A drone's cargo box hangs under its hub at four points, and each needs a link from the hub's plate to a tie rod that carries the freight. With the plate's underside as zero, the 2 mm plate has a 6.6 mm hole, reached from above. The plastic roof's top is 68 mm below. The roof is located sideways by a rubber grommet with a 10 mm bore, which reaches from 66.5 to 70.2 mm down and must be free to slide 1 mm along the link as the box shrinks in the cold. The 6 mm tie rod comes up from below with 26 mm of M6 thread, locked by a nut and an 18 mm washer that must tighten against metal. One link may see 590 N in a hard landing at -15 to 50 °C. We need 200 a year.

The link has to carry pull, locate the roof and give the lock nut a hard stop. All three lie on one axis, so it is a turned post in 6061-T6.

It is 72.5 mm long. The body is 14 mm in diameter down to 66.5 mm, where its shoulder meets the grommet. From there a spigot of 10 mm runs 6 mm further through the grommet's bore. The grommet is 3.7 mm high, so 2.3 mm of spigot stays free below it: enough for the 1 mm of sliding. The washer tightens against the spigot's end face and so never squeezes rubber or plastic.

Both ends are tapped M6, 19 mm deep: the upper for a screw through the plate, the lower for the rod, with depth to adjust it. The weakest section is the spigot round its thread, about 50 mm², where 590 N gives 12 MPa. Edges that enter a bore or meet the plate have 0.5 mm chamfers.

The model, in FreeCAD:

```python
"""Box hanger. It stands on the spigot's lower end at z = 0, with z upward; the plate's underside is at z = 72.5."""

import FreeCAD as App
import Part
from FreeCAD import Vector

ARM_Z = 820  # floor to arm axis
LEAD_IN = 0.5
HUB_GAP = 80  # between the plates
PLATE_T = 2
DECK_Z = HUB_GAP / 2 + PLATE_T
BOX_Z, BOX_H = 310, 400
HANGER_D, HANGER_SPIGOT, HANGER_THREAD = 14, (10, 6), 19  # the long spigot locates the roof by a grommet, which slides 1 mm on it as the box shrinks in the cold
GROMMET_LIPS = (1.5, 1)
HANGER_Z = BOX_Z + BOX_H + GROMMET_LIPS[0] - HANGER_SPIGOT[1]
HANGER_L = ARM_Z - DECK_Z - HANGER_Z
ROD_D = 6


def half_section(outside, inside):
    """The sketch of a turned piece; both lines are (place along the axis, radius), in the same direction."""
    points = [*outside, *reversed(inside)]
    corners = [Vector(r, 0, s) for s, r in points]
    return Part.Face(Part.makePolygon(corners + corners[:1]))


def hanger_profile():
    r, spigot, length = HANGER_D / 2, HANGER_SPIGOT[0] / 2, HANGER_SPIGOT[1]
    return [(0, spigot - LEAD_IN), (LEAD_IN, spigot), (length, spigot), (length, r), (HANGER_L - LEAD_IN, r), (HANGER_L, r - LEAD_IN)]


outside = hanger_profile()
thread = ROD_D
depth = HANGER_THREAD

length = outside[-1][0]
post = half_section(outside, [(0, 0), (length, 0)]).revolve(Vector(0, 0, 0), Vector(0, 0, 1), 360)
post = post.cut(Part.makeCylinder(thread / 2, depth))
post = post.cut(Part.makeCylinder(thread / 2, depth, Vector(0, 0, length - depth)))

result = post
Part.show(result)
```
